- Back and sides of a niche in the front of a solvent cabinet, where a hand barcode scanner hangs.
- Front panel: 1.5 mm thick, with an opening 224 wide × 303 high. The niche's sides meet the panel's rear and must be flush with the opening.
- Separate flat plates close the top and bottom.
- Inside depth: 100 mm from the panel's front.
- Cradle: two M4 studs on the centre line, 75 and 195 mm above the niche's floor. Scanner and cradle weigh 0.5 kg.
- Cable: an M12 gland, 88 mm right of centre and 286 mm above the floor.
- Behind the niche is exhausted space with solvent vapour, so it must close off the room.
- 60 a year.

The niche is one U of 1.5 mm stainless 304, laser-cut flat and folded twice. With the top and bottom left to separate plates there are no box corners to fold, and every seam is open to the welder.

The U is 227 mm over its outsides, so the 224 mm between its walls lines up with the panel's opening. The sides are 100 mm deep overall. Standing behind the 1.5 mm panel, with a 1.5 mm back, they leave the required 100 mm from the panel's front.

Holes are cut in the flat: two of 4.5 mm for the cradle's studs and one of 12.2 mm for the gland. Cradle and gland close them, so the back remains a wall against the vapour. Half a kilogram needs no stiffening.

The model, in build123d:

```python
"""Scanner recess, drawn from behind.

The origin is the middle of the back's rear face. y points up, z to the rear, and x to the left as seen from the front, so the gland lies at -x.
The heights in SCANNER_RECESS, CRADLE_Z and SCANNER_LEAD are above the room's floor; the niche's own floor is at 1222.
"""

from build123d import *

SKIN = 1.5
RECESS_W = 224
RECESS_DEPTH = 100
SCANNER_RECESS = (1222, 1525)
CRADLE_Z, CRADLE_STUDS = 1357, [(0, -60), (0, 60)]
SCANNER_LEAD = (88, 1508)
CUT = Mode.SUBTRACT
ORIGIN = [(0, 0)]


def about(origin, points):
    return [tuple(v - o for v, o in zip(point, origin)) for point in points]


def block(xs, ys, zs, mode=Mode.ADD):
    with Locations((min(xs), min(ys), min(zs))):
        Box(*(abs(b - a) for a, b in (xs, ys, zs)), align=Align.MIN, mode=mode)


def holes(d, at=ORIGIN):
    with Locations(*at):
        Hole(d / 2)


def pan(w, h, t, *depths, radius=None):
    """Sheet of w x h over its outsides, face on z = 0, with flanges folded down at +x, +y, -x and -y. The inside radius is t, if none is given."""
    outer = (radius or t) + t
    back = [outer if depth else 0 for depth in depths]
    ear = [outer - t - 0.2 if depth else 0 for depth in depths]
    block((back[2] - w / 2, w / 2 - back[0]), (back[3] - h / 2, h / 2 - back[1]), (-t, 0))
    for side, depth in enumerate(depths):
        if depth:
            out, along = (h / 2, w / 2) if side % 2 else (w / 2, h / 2)
            low, high = back[side - 1] - along, along - back[side - 3]
            with BuildPart() as flange:
                with BuildSketch(Plane.XZ.offset(-high)), Locations((out - outer, -outer)):
                    Circle(outer)
                    Circle(outer - t, mode=CUT)
                    Rectangle(outer, outer, align=Align.MIN, mode=Mode.INTERSECT)
                extrude(amount=high - low)
                block((out - t, out), (low - ear[side - 1], high + ear[side - 3]), (-depth, -outer))
            add(flange.part, rotation=(0, 0, 90 * side))


def folded(w, h, t, depths, drilled=(), radius=None):
    with BuildPart() as piece:
        pan(w, h, t, *depths, radius=radius)
        for d, at in drilled:
            holes(d, at)
    return piece.part


def recess(span, depth, drilled):
    """Back and sides of a recess in the service column."""
    return folded(RECESS_W + 2 * SKIN, span[1] - span[0], SKIN, [depth, 0, depth, 0], drilled)


middle = (0, sum(SCANNER_RECESS) / 2)
studs = [(x, CRADLE_Z + z) for x, z in CRADLE_STUDS]

result = recess(SCANNER_RECESS, RECESS_DEPTH, [(4.5, about(middle, studs)), (12.2, about(middle, [(-SCANNER_LEAD[0], SCANNER_LEAD[1])]))])
```
